We need a holder for the cable pipe in the two largest joints of a robot arm, 2,000 a year. The pipe is 20 mm outside, 19 mm inside and 122.5 mm long. It stands on the joint axis and turns with the link.

Datum is the link's milled face, which meets the reducer's output. Into the link there is a 42 mm seat, 5.5 mm deep, with a 39 mm hole beyond. On the reducer side a fast shaft turns at up to 5,500 rpm. Its bore is 29 mm from 1 mm inside the link to 54.5 mm outside it, then 21.5 mm as far as 116.5 mm. The pipe must never touch it. The pipe's far end enters a guide with 0.3 mm of play and a 0.4 mm lead-in.

A wiring harness passes through, is twisted by the joint and bends away on the link side. Loads are only the harness's pull.

The pipe has 0.75 mm of room inside the fast shaft, so the bush has to hold it straight. I give it a 29 mm long seat of 20.1 mm bore. The 0.1 mm of bonding play then allows a lean of 0.1/29, or about 0.35 mm at the end of the shaft and under 0.4 mm at the guide.

The neck around that seat is 22.4 mm outside, which clears the 29 mm bore by 3.3 mm all round. A 4 mm flange, 41.95 mm across, bonds into the link's seat. It rests on the floor, so its front lies 1.5 mm inside the datum and clears the end of the fast shaft by 0.5 mm.

On the link side the bore opens from 19 to 31 mm in a bell mouth, so the twisting wires meet no sharp edge. A small shoulder covers the pipe's sawn end. Its bore is 19 mm like the pipe's, so the bonding play can leave either edge 0.05 mm proud on one side. Deburr both inner edges before the pipe is bonded in.

All of this is round, so it is turned from 6061 bar. With so little load, aluminium is enough and cuts fast.

The part in CadQuery (millimetres):

```python
"""Large pipe bush."""

import cadquery as cq

LEAD = 0.4  # lead-in chamfers and broken edges
BOND = 0.05
PIPE, PIPE_BORE, BUSH = 20, 19, 42
BUSH_Z, BUSH_NECK = (1.5, 5.5), 30  # flange over the output face; the long neck keeps the pipe clear of the fast shaft

low, high = BUSH_Z
bore, outer, neck = PIPE_BORE / 2, (BUSH - BOND) / 2, PIPE / 2 + 1.2
seat = (PIPE + 2 * BOND) / 2

profile = [
    (neck, -BUSH_NECK),
    (neck, low),
    (outer, low),
    (outer, high - LEAD),
    (outer - LEAD, high),
    (bore + 6, high),
    (bore + 2.6, high - 1.5),
    (bore + 0.6, high - 4),
    (bore, -1),
    (seat, -1),
    (seat, -BUSH_NECK),
]

result = cq.Workplane("XZ").polyline(profile).close().revolve(360, (0, 0, 0), (0, 1, 0))
```
